- Closes the rear end of a survey drone's tail boom and carries the radio antenna.
- The boom ends in a near circle, 38 mm wide and high outside but 37.2 mm across at its narrowest between, made of two 0.9 mm ASA skins. Datum: that end face, on its axis.
- An SMA bulkhead jack sits on the axis. Its 6.35 mm thread is 10 mm long and points rearward, and its 10 mm flange bears from inside.
- The antenna's coupling nut screws onto the thread from outside and needs about 7 mm of it.
- The antenna weighs 22 g and hangs down by 194 mm from a knuckle, so it gets knocked in handling.
- Sun, rain, and -20 to 70 °C.
- 150 a year.

The jack sets the thickness: 10 mm of thread less 7 mm for the antenna leaves a 3 mm wall. The antenna's nut then clamps that wall against the jack's flange. The flange is also glued to the wall, or the jack would turn with the nut, and drop into the closed boom when the antenna is taken off. A 6.6 mm hole passes the thread.

The outer disc is 38 mm across, flush with the boom at top, bottom and sides and up to 0.4 mm proud between, with a 1 mm chamfer on its outer edge. It is glued to the ends of both skins. A ring behind it reaches 5 mm into the boom and is glued into the bore with thickened epoxy. It is 34.8 mm across, which leaves 0.3 to 0.7 mm for glue and uneven skins at the boom's end face, and up to 1.1 mm at the ring's inner end, as the boom widens forward. Inside, the ring leaves 29 mm for the jack's flange and lead.

Without the ring's glue, the cap would be too weakly held for an antenna that gets knocked. If the knuckle doesn't give, 10 N at the tip makes 10 x 194 = 1940 N mm, and the glued edge, 38 mm across and 0.9 mm wide, has a section modulus of 950 mm³: 2 MPa, where epoxy that peels off so narrow an edge can't be trusted with more than about 1 MPa, least of all at 70 °C. The ring's glue takes the same knock in shear. Over 4.5 mm, as the ring's last 0.5 mm is chamfered, that is 1940 / (π x 17.4² x 4.5) = 0.45 MPa.

It is printed in ASA, the same plastic as the skins, standing on its outer face. The disc and ring then build up without supports.

The part in CadQuery (millimetres):

```python
"""Tail cap. z = 0 is its outer face; z points forward, and the boom's end face lies at z = 3."""

import cadquery as cq

POD = [
    (-1100, 19, 263, 301, 2.0),
    (-1000, 26, 258, 310, 2.0),
    (-850, 32, 256, 323, 2.1),
    (-680, 41, 250, 341, 2.2),
    (-530, 54, 231, 361, 2.4),
    (-360, 80, 194, 387, 2.7),
    (-240, 99, 161, 405, 2.9),
    (-140, 111, 137, 417, 3.0),
    (-50, 116, 124, 424, 3.0),
    (50, 118, 120, 420, 3.0),
    (150, 116, 124, 400, 3.0),
    (240, 106, 138, 372, 2.8),
    (328, 87, 160, 342, 2.6),
    (385, 69, 177, 312, 2.3),
    (430, 48, 195, 282, 2.1),
    (462, 22, 216, 260, 2.0),
]


def turned(profile):
    """A piece of revolution about z from its (radius, z) corners."""
    return cq.Workplane("XZ").polyline(profile).close().revolve(360, (0, 0, 0), (0, 1, 0))


r = POD[0][1]

# The ring, of radius r - 1.6, is glued into the boom's bore
result = turned([(3.3, 0), (r - 1, 0), (r, 1), (r, 3), (r - 1.6, 3), (r - 1.6, 7.5), (r - 2.2, 8), (r - 4.4, 8), (r - 4.4, 3), (3.3, 3)])
```
